- Holds the drive that turns a humanoid robot's trunk on its pelvis.
- Datum: the vertical waist axis and the plane on which the drive's case bears, z = 0.
- Drive: 112 mm case above z = 0, 95 mm neck passing down, eight M4 screws on a 104 mm circle from below.
- Pelvis: two flat seats at z = -12, in front of and behind the axis. Each is 30 mm wide and reaches from 51 to 74 mm out. Each has a 6 mm dowel at 64 mm, with an M5 thread 7.5 mm to either side.
- Peak torque about the axis 157 N m. One loaded arm held out sideways adds about 40 N m of tilt.
- The drive is fitted to this part first, and both are lowered onto the pelvis together.
- 100 a year.

The seats and the case face leave exactly 12 mm, so a flat ring with two ears does the job and can be milled from one plate of 7075-T6.

The ring is 116 mm across, 2 mm more than the case on each side, which leaves 10.5 mm of metal round the neck for the M4 holes. The ears run out to 74 mm and are at least 30 mm wide up to their 8 mm corner radii, so they cover the seats but for the outermost corners.

Torque goes through the dowels: 157/0.128 = 1.2 kN each, or 43 MPa in shear. Their holes are reamed 0.05 mm over size, so that the ring with its heavy drive drops on without jamming.

Tilt is the weaker direction, since the seats are narrow. 40 N m over 22.5 mm, from screw to far edge, is shared by two screws at about 0.9 kN each, well within an M5's preload.

The model, in CadQuery:

```python
"""Waist ring, drawn where it sits in the robot: the waist axis is at x = 28, y = 0, and the face that the drive's case bears on, the brief's z = 0, is at z = 1079."""

import math
import cadquery as cq

WAIST_X, WAIST_Z = 28, 1126  # output face of the waist drive

CLEAR = {4: 4.5, 5: 5.5}
FRAME_DOWEL = 6
DOWEL_SLIP = 0.05
BOLTS = 8

# the medium drive module
CASE, NECK, CASE_CIRCLE, CASE_M = 112, 95, 104, 4
GEAR_Z, GEAR_WIDE, GEAR_M = 30.5, 10, 4
RING = 12
SEAT = GEAR_Z + GEAR_WIDE + GEAR_M + 2.5  # the face that the link bears on

WAIST_SEAT = WAIST_Z - SEAT
HALF_LENGTH = 74
DOWEL_X = 64
BOLT_Y = 7.5

# The outline is a band round the case and four corner rounds
case_r = CASE / 2 + 2
corner_r = 8
corner_x, corner_y = HALF_LENGTH - corner_r, 9
way = math.asin((case_r - corner_r) / math.hypot(corner_x, corner_y)) - math.atan2(corner_y, corner_x)
case_tx, case_ty = case_r * math.sin(way), case_r * math.cos(way)
corner_tx, corner_ty = corner_x + corner_r * math.sin(way), corner_y + corner_r * math.cos(way)

ring = (
    cq.Workplane("XY", origin=(WAIST_X, 0, WAIST_SEAT))
    .moveTo(HALF_LENGTH, -corner_y)
    .lineTo(HALF_LENGTH, corner_y)
    .tangentArcPoint((corner_tx, corner_ty), relative=False)
    .lineTo(case_tx, case_ty)
    .tangentArcPoint((-case_tx, case_ty), relative=False)
    .lineTo(-corner_tx, corner_ty)
    .tangentArcPoint((-HALF_LENGTH, corner_y), relative=False)
    .lineTo(-HALF_LENGTH, -corner_y)
    .tangentArcPoint((-corner_tx, -corner_ty), relative=False)
    .lineTo(-case_tx, -case_ty)
    .tangentArcPoint((case_tx, -case_ty), relative=False)
    .lineTo(corner_tx, -corner_ty)
    .tangentArcPoint((HALF_LENGTH, -corner_y), relative=False)
    .close()
    .extrude(-RING)
    # The bore and holes for the module's case
    .pushPoints([(0, 0)])
    .hole(NECK)
    .polarArray(CASE_CIRCLE / 2, 180 / BOLTS, 360, BOLTS)
    .hole(CLEAR[CASE_M])
    # Bolts and dowels to the frame
    .rarray(2 * DOWEL_X, 2 * BOLT_Y, 2, 2)
    .hole(CLEAR[5])
    .pushPoints([(-DOWEL_X, 0), (DOWEL_X, 0)])
    .hole(FRAME_DOWEL + DOWEL_SLIP)
)

result = ring
```
